A toothed belt in a robot's wrist needs its tension set by moving the motor. Design the piece that carries the motor. The datum is the motor's axis in its middle position and the floor of the belt bay; x runs along the belt.

- The motor hangs through a window in the floor, 72 mm along x and 66 mm across. Its flange is 60 mm square and 7 mm thick, with a 50 mm pilot 3 mm high and four 5.5 mm holes on a 70 mm circle. The flange's face is level with the floor, and its screws come from the motor's side.
- The floor has M5 threads at (±12, ±40) mm.
- Travel: 4 mm each way along x.
- The bay's end wall has a 51 mm radius, centred 24 mm behind the motor's axis.
- The motor's pulley begins 15 mm above the floor.
- Belt pull: up to 270 N on the shaft.
- 400 a year, closed behind a cover.

It is a flat plate on the bay's floor, laser cut from 6.35 mm S235, tapped in a jig and zinc plated. The motor's four M5 x 12 screws go 12 − 7 = 5 mm into it, a full diameter of thread.

Four slots, 13.5 x 5.5 mm, let it slide 4 mm each way over the floor's threads. They lie 40 mm to each side of the axis, outside the 66 mm window, and their screws are reached from above. A 1 mm washer bridges each slot and spreads the head's pressure. Plate, washer and head stand 12.4 mm high, under the pulley's 15.

Friction holds the setting: four screws at 5.3 kN and 0.15 give 3.2 kN against 270 N.

The plate measures 70 x 96 mm. Its corners have a 25 mm radius, which leaves about 3.7 mm to the bay's wall with the motor fully back; square corners would leave only 0.7 mm. The pilot's hole is 50.5 mm, as cut: the belt sets the distance, so it needs no close fit.

The model, in FreeCAD:

```python
"""J5 motor plate."""

import math
import FreeCAD as App
import Part
from FreeCAD import Vector

CLEARANCE = {3: 3.4, 4: 4.5, 5: 5.5, 6: 6.6, 8: 9, 10: 11, 12: 13.5, 14: 15.5}
THICK_PLATE = 6.35


def polar(r, angle):
    return r * math.cos(math.radians(angle)), r * math.sin(math.radians(angle))


def circle_of(pcd, count, start=0):
    return [polar(pcd / 2, start + 360 * k / count) for k in range(count)]


def grid(dx, dy):
    return [(dx / 2, dy / 2), (-dx / 2, dy / 2), (-dx / 2, -dy / 2), (dx / 2, -dy / 2)]


MOTOR_PILOT = 50
MOTOR_PCD = 70
MOTOR_SCREW = 5
J5_MOTOR_BOLTS = circle_of(MOTOR_PCD, 4, 45)
MOTOR_PLATE = (70, 96, 25)
MOTOR_PLATE_SLOT = 8
MOTOR_PLATE_BOLTS = grid(24, 80)


def rounded(w, h, r, thickness):
    plate = Part.makeBox(w, h, thickness, Vector(-w / 2, -h / 2, 0))
    corners = [e for e in plate.Edges if e.BoundBox.ZLength > thickness / 2]
    return plate.makeFillet(r, corners)


def stadium(length, width, thickness, x=0, y=0):
    r = width / 2
    left, right = x - length / 2 + r, x + length / 2 - r
    outline = Part.Wire([
        Part.LineSegment(Vector(left, y - r, 0), Vector(right, y - r, 0)).toShape(),
        Part.Arc(Vector(right, y - r, 0), Vector(right + r, y, 0), Vector(right, y + r, 0)).toShape(),
        Part.LineSegment(Vector(right, y + r, 0), Vector(left, y + r, 0)).toShape(),
        Part.Arc(Vector(left, y + r, 0), Vector(left - r, y, 0), Vector(left, y - r, 0)).toShape(),
    ])
    return Part.Face(outline).extrude(Vector(0, 0, thickness))


slots = [stadium(CLEARANCE[5] + MOTOR_PLATE_SLOT, CLEARANCE[5], THICK_PLATE, x, y) for x, y in MOTOR_PLATE_BOLTS]  # for the belt's tension
window = Part.makeCylinder(MOTOR_PILOT / 2 + 0.25, THICK_PLATE)
tapped = [Part.makeCylinder(MOTOR_SCREW / 2, THICK_PLATE, Vector(x, y, 0)) for x, y in J5_MOTOR_BOLTS]

result = rounded(*MOTOR_PLATE, THICK_PLATE).cut([window, *slots, *tapped])
Part.show(result)
```
